A centrifuge's four arms bolt to the sides of a square steel hub. The part is the hub's bottom, which joins it to the shaft. Build rate: 2 a year.

From the shaft axis:
- The shaft flange's face is 276 in diameter, with a spigot of 159.9 standing 15 high and twelve M16 threads on a 240 circle, the first at 15° from an arm's direction.
- Four upright steel walls, 20 thick, stand on the part. Their outer faces form a square of 440 and they are joined to it permanently.
- At each corner a conduit of 20 and two leads of 4 pass down, within 20 of the point (160, 160) and its mirror points.
- With one subject missing, the joint to the shaft carries 5.5 kN m of tipping moment at 40 rpm.
- The hub must sit square and centred on the shaft.

The walls will be welded on, and welding pulls a plate out of flat. So I take weldable S355, laser-cut it 440 mm square, and after welding mill the face that rests on the shaft flange and the bore for the spigot from below. Both are cut in one setting, so that the hub sits square as well as centred.

The plate is 25 mm thick. That is 10 mm more than the spigot's height, so the spigot stays below the top face. The 160 mm bore centres the hub with 0.1 mm of play.

Twelve 17.5 mm holes match the flange. The tipping moment puts 4 × 5,500 / (12 × 0.24) = 7.6 kN on the worst screw, little for an M16.

Each corner has a 44 mm hole, which takes the conduit and both leads together. It stays 18 mm clear of the walls' inner faces and well outside the shaft flange.

CAD program (build123d, mm):

```python
"""Hub floor."""

import math
from build123d import *

UP = (0, 0, 1)
HIGH = (Align.CENTER, Align.CENTER, Align.MAX)


def both(size):
    return (-size, size)


def grid(xs, ys):
    return [(x, y) for x in xs for y in ys]


def polar(radius, angle):
    return (radius * math.cos(math.radians(angle)), radius * math.sin(math.radians(angle)))


def bolt_circle(d, count, start=0):
    return [polar(d / 2, start + 360 * k / count) for k in range(count)]


CLEAR = {3: 3.4, 4: 4.5, 5: 5.5, 6: 6.6, 8: 9, 10: 11, 12: 13.5, 16: 17.5, 20: 22}
SPIGOT_D = 160
SHAFT_SCREWS = bolt_circle(240, 12, 15)
HUB_W = 440
HUB_FLOOR_T = 25
HUB_CABLE_HOLES, HUB_CABLE_D = grid(both(160), both(160)), 44


def facing(points, way):
    return [Plane(Vector(p), z_dir=way).location for p in points]


def drill(points, d, depth, way=UP):
    """Plain holes, from a face that looks that way."""
    with Locations(*facing(points, way)):
        Cylinder(d / 2, depth, align=HIGH, mode=Mode.SUBTRACT)


with BuildPart() as plate:
    Box(HUB_W, HUB_W, HUB_FLOOR_T, align=HIGH)
    drill([(0, 0)], SPIGOT_D, HUB_FLOOR_T)
    drill(SHAFT_SCREWS, CLEAR[16], HUB_FLOOR_T)
    drill(HUB_CABLE_HOLES, HUB_CABLE_D, HUB_FLOOR_T)

result = plate.part
```
